Torque passes from a drive shaft to the moulded ABS pad wheel of a window cleaning robot through this hub, up to 2 N m in either direction when the pad jams. Take the shaft's lower end face as the datum: the shaft is 7.96 mm across, has two flats 6 mm apart that run 7 mm up from the end, and an M4 thread 10 mm deep in the end. The wheel encloses the hub in a boss 18.8 mm across, from 3.2 mm below the datum to 7.7 mm above it, and leaves a 9 mm opening below for a screw head. Wheel and shaft must stay tight through thousands of reversals, near water and cleaning fluid. With two in each robot, 120,000 are made a year.

The flats decide the material. At 2 N m the pressure near their edges reaches 2000 N mm / (2.6 x 6.5 x 1.74 mm³) = 68 MPa, which ABS would not stand, and a screw clamped on plastic would loosen as it creeps. So the hub is steel, and stainless because it works near water. Sintering forms the socket and the outline in one pressing.

The socket is 6.5 mm deep and has 0.08 mm of play on the shaft and across the flats. The shaft's end rests on a 2 mm floor with a 4.4 mm hole, and an M4 screw clamps the two, steel on steel. A nylon locking patch on the screw's thread keeps it from working loose as the torque reverses; liquid threadlocker would craze the ABS.

The wheel is moulded round the outside. The body is 11.6 mm across, with six ribs out to 15.4 mm, all 8.5 mm long. At 2 N m each rib presses on the plastic with about 49 N over 16 mm², or 3 MPa. The boss still has 1.7 mm of plastic outside the ribs.

The part in CadQuery (millimetres):

```python
"""Wheel hub. Takes the shaft's flats and the screw's clamp, steel on steel; the wheel is moulded round its ribs. The shaft's lower end face is at z = 10.5."""

import cadquery as cq

SHAFT_FOOT = 10.5
HUB_D = 11.6
HUB_TIP_D = 15.4
HUB_RIB_W = 2.4
HUB_FOOT = 8.5
HUB_TOP = 17
HUB_HOLE = 4.4
HUB_PLAY = 0.08
SHAFT_D = 7.96
SHAFT_FLATS = 6
LEAD_IN = 0.4


def hub_socket():
    """The room for the shaft's two flats."""
    r = (SHAFT_D + HUB_PLAY) / 2
    x = (SHAFT_FLATS + HUB_PLAY) / 2
    bore = (
        cq.Workplane("XZ")
        .polyline([
            (0, SHAFT_FOOT),
            (r, SHAFT_FOOT),
            (r, HUB_TOP - LEAD_IN),
            (r + LEAD_IN, HUB_TOP),
            (0, HUB_TOP),
        ])
        .close()
        .revolve(360, (0, 0), (0, 1))
    )
    flats = (
        cq.Workplane("XZ")
        .polyline([
            (-x, SHAFT_FOOT),
            (x, SHAFT_FOOT),
            (x, HUB_TOP - LEAD_IN),
            (x + LEAD_IN, HUB_TOP),
            (-x - LEAD_IN, HUB_TOP),
            (-x, HUB_TOP - LEAD_IN),
        ])
        .close()
        .extrude(10, both=True)
    )
    return bore.intersect(flats)


foot = cq.Workplane("XY", origin=(0, 0, HUB_FOOT))
rib = (
    foot.rect(HUB_TIP_D, HUB_RIB_W)
    .extrude(HUB_TOP - HUB_FOOT)
    .edges("|Z")
    .fillet(0.6)
)

hub = foot.circle(HUB_D / 2).extrude(HUB_TOP - HUB_FOOT)
for turn in (0, 60, 120):
    hub = hub.union(rib.rotate((0, 0, 0), (0, 0, 1), turn))

hub = hub.cut(hub_socket())
hub = hub.cut(foot.circle(HUB_HOLE / 2).extrude(SHAFT_FOOT - HUB_FOOT))

result = hub
```
